Each end of an elbow trainer's cross shaft runs in a flanged bush, 14 bore and 18 outside, which needs a housing on an upright steel bracket; 2,400 are needed a year. Measure from the shaft's axis at the bracket's face, x along the cover, y square to it, z outward. The bracket has M5 threads at x ±20, y −8, and reamed holes for two locating pins with 6 mm shanks at x ±12, y −13.5. The bush enters from the bracket's side and fills z 0 to 12. A 22 mm hub turns from z 17 outward, and a key must reach its set screw at z 25 from above, through 97 degrees of swing. A cover plate lies flat at y 12.5, held by M4 screws at x ±20, z 5 and 32; the cover's side wall is at z 38.5. The bush carries 830 N at worst, in a dry room.

Everything here is placed from one axis, so I mill the block from 6061-T6 bar, 55 x 32 x 37 mm, in three set-ups. The load is mild: 830 N on an 18 x 12 mm seat is under 4 MPa.

The bush's bore keeps 15 mm of length. Beyond it a 24 mm wide slot, 22 deep from the outer face and open at the top, gives the hub 1 mm all round. A 6 mm groove runs across the whole block at z 25, down to 4 mm above the axis, so that the key can follow the set screw as the hub turns.

The pins are pressed into 5.98 mm seats, 10 deep. They locate the block, and the M5 screws only clamp it. Their heads sink 12 mm into the outer face, which clears the side wall. Four M4 threads, 10 deep, take the plate. A 0.5 mm chamfer leads the bush in.

The part in FreeCAD (millimetres):

```python
"""Bearing block. Z runs outward along the elbow axis, from the face that lies on the bracket."""

import FreeCAD as App
import Part
from FreeCAD import Vector

M5_CLEAR = 5.5
SKIN = 1.5
PLATE_SCREW_PITCH = 40
PLATE_SCREWS_Y = (33, 60)
HUB_NOTCH_D = 24
AXIS_DEPTH = 14
BLOCK_L, BLOCK_H, BLOCK_Y0, BLOCK_Y1 = 55, 32, 28, 65
BLOCK_TOP = AXIS_DEPTH - SKIN
BLOCK_BOLT_PITCH, BLOCK_BOLT_DROP, BLOCK_BOLT_BORE, BLOCK_BOLT_SINK = 40, 8, 9.5, 12
BLOCK_TAP_DEPTH, BLOCK_DRILL_DEPTH, HUB_ROOM_DEPTH, KEY_WAY_W, KEY_WAY_FLOOR = 10, 12, 22, 6, 4
DOWEL_D = 6
DOWEL_PITCH = 24
DOWEL_DROP = 13.5
DOWEL_SEAT = DOWEL_D - 0.02
DOWEL_DRILL = DOWEL_D - 0.2
DOWEL_SEAT_DEPTH = 10
DOWEL_DRILL_DEPTH = 11
BUSH_OD = 18
LEAD_IN = 0.5
SHAFT_END = BLOCK_Y1
FLATS_L = 19.5
HUB_Y = SHAFT_END - FLATS_L - LEAD_IN
SET_SCREW_AT = 8
SIDES = (-1, 1)


def stepped_hole(point, direction, radius, bore_radius, bore_depth, depth):
    drill = Part.makeCylinder(radius, depth, point, direction)
    bore = Part.makeCylinder(bore_radius, bore_depth, point, direction)
    return drill.fuse(bore)


BLOCK_BOLTS = [(s * BLOCK_BOLT_PITCH / 2, -BLOCK_BOLT_DROP) for s in SIDES]
DOWELS = [(s * DOWEL_PITCH / 2, -DOWEL_DROP) for s in SIDES]
BLOCK_W = BLOCK_Y1 - BLOCK_Y0
BLOCK_TAPS = [(s * PLATE_SCREW_PITCH / 2, y - BLOCK_Y0) for s in SIDES for y in PLATE_SCREWS_Y]
KEY_WAY_Z = HUB_Y + SET_SCREW_AT - BLOCK_Y0

block = Part.makeBox(BLOCK_L, BLOCK_H, BLOCK_W, Vector(-BLOCK_L / 2, BLOCK_TOP - BLOCK_H, 0))
block = block.cut(Part.makeCylinder(BUSH_OD / 2, BLOCK_W))

# room for the hub
r = HUB_NOTCH_D / 2
z = BLOCK_W - HUB_ROOM_DEPTH
arc = Part.Arc(Vector(-r, 0, z), Vector(0, -r, z), Vector(r, 0, z)).toShape()
sides = Part.makePolygon([
    Vector(r, 0, z),
    Vector(r, HUB_NOTCH_D, z),
    Vector(-r, HUB_NOTCH_D, z),
    Vector(-r, 0, z),
])
hub_room = Part.Face(Part.Wire([arc] + sides.Edges)).extrude(Vector(0, 0, HUB_ROOM_DEPTH))
block = block.cut(hub_room)

# lets a key reach the hub's set screw at every angle of the hub
key_way = Part.makeBox(BLOCK_L, BLOCK_TOP, KEY_WAY_W,
                       Vector(-BLOCK_L / 2, KEY_WAY_FLOOR, KEY_WAY_Z - KEY_WAY_W / 2))
block = block.cut(key_way)

for x, y in DOWELS:
    block = block.cut(stepped_hole(Vector(x, y, 0), Vector(0, 0, 1),
                                   DOWEL_DRILL / 2, DOWEL_SEAT / 2, DOWEL_SEAT_DEPTH, DOWEL_DRILL_DEPTH))
for x, y in BLOCK_BOLTS:
    block = block.cut(stepped_hole(Vector(x, y, BLOCK_W), Vector(0, 0, -1),
                                   M5_CLEAR / 2, BLOCK_BOLT_BORE / 2, BLOCK_BOLT_SINK, BLOCK_W))
for x, z in BLOCK_TAPS:
    block = block.cut(stepped_hole(Vector(x, BLOCK_TOP, z), Vector(0, -1, 0),
                                   3.3 / 2, 4 / 2, BLOCK_TAP_DEPTH, BLOCK_DRILL_DEPTH))
block = block.removeSplitter()

bore_mouth = [e for e in block.Edges
              if isinstance(e.Curve, Part.Circle)
              and abs(e.Curve.Radius - BUSH_OD / 2) < 0.001
              and abs(e.CenterOfMass.z) < 0.001]
block = block.makeChamfer(LEAD_IN, bore_mouth)

result = block
Part.show(result)
```
